Design the shackle that joins a door chain to its slider. Take the cross pin's axis as datum.

The slider's lug is 5 mm thick and 5.5 mm in radius about the pin. The slider's collar lies 5.35 mm below the axis, and the shackle must swing over it from side to side. The pin has a 4.2 mm shank that steps down to 3 mm for the far side, where it is closed for good against its step. The first chain link is of 3 mm round wire, with an opening 5 mm wide; it must move freely on the shackle.

The pull is 500 N, in line with the chain once the shackle has swung round. A sleeve of 12 mm bore that stretches slightly is later eased on over the shackle. The hall is damp and hands touch the part. 100,000 are needed each year.

Strip bent to a U gives two cheeks and a bow from one blank, so the shackle is pierced, blanked and bent from 2 mm stainless 304. Blanking leaves a burr on the edges that can cut fingers and the sleeve, so the blanks are tumbled until every edge is rounded by about 0.2 mm, and only then bent. Once bent, they would hook into one another, and the jaw would shield its inner edges.

The cheeks stand 5.5 mm apart, 0.25 mm clear of the lug on each side. Their round ends have a 5 mm radius and pass the collar with 0.35 mm to spare. One hole is 4.3 mm for the pin's shank. The other is 3.1 mm, so that the pin's step bears on the cheek when the tail is closed and the jaw is not squeezed shut. With its edge rounded, this hole still leaves the step a flat ring 0.35 mm wide.

Toward the bow the strip narrows to 4 mm, to pass through the link's 5 mm opening. Each leg there carries 250 N / 8 mm² = 31 MPa; the bow also bends. Its inside radius of 2.75 mm stretches the outer skin by 27%, which hardens the steel just there. The bend starts 10 mm from the pin's axis, which keeps the holes round and leaves the link room beside the lug.

The part in CadQuery (millimetres):

```python
"""Shackle. The pin runs along y through the origin, its head at +y; the bow points to +x."""

import math
import cadquery as cq

RIVET_HOLE = 3.1
PIN_HOLE = 4.3
SHACKLE_T, EYE_R, JAW_W, SHACKLE_L = 2, 5, 5.5, 10
WAIST_W = 4  # of the bow, which fills the first link and is hardened by its bending
EYE_START = math.atan2(WAIST_W / 2, SHACKLE_L) + math.acos(EYE_R / math.hypot(WAIST_W / 2, SHACKLE_L))  # where the cheek's flank meets its eye


def cheek():
    """One cheek of the shackle, from its eye at the origin to the start of the bend."""
    x, z = EYE_R * math.cos(EYE_START), EYE_R * math.sin(EYE_START)
    return (
        cq.Workplane("XZ", origin=(0, -JAW_W / 2, 0))
        .moveTo(x, z)
        .threePointArc((-EYE_R, 0), (x, -z))
        .lineTo(SHACKLE_L, -WAIST_W / 2)
        .lineTo(SHACKLE_L, WAIST_W / 2)
        .close()
        .moveTo(0, 0)
        .circle(RIVET_HOLE / 2)
        .extrude(SHACKLE_T)
    )


pin_hole = cq.Workplane("XZ").circle(PIN_HOLE / 2).extrude(-JAW_W / 2 - SHACKLE_T)
bow = (
    cq.Workplane("YZ", origin=(SHACKLE_L, 0, 0))
    .moveTo(-(JAW_W + SHACKLE_T) / 2, 0)
    .rect(SHACKLE_T, WAIST_W)
    .revolve(180, (0, 0, 0), (0, 1, 0))
)
# The flat blank is tumbled until every edge is rounded by about 0.2; this is a note for the maker, not modelled
shackle = cheek().mirror("XZ", union=True).cut(pin_hole).union(bow)

result = shackle
```
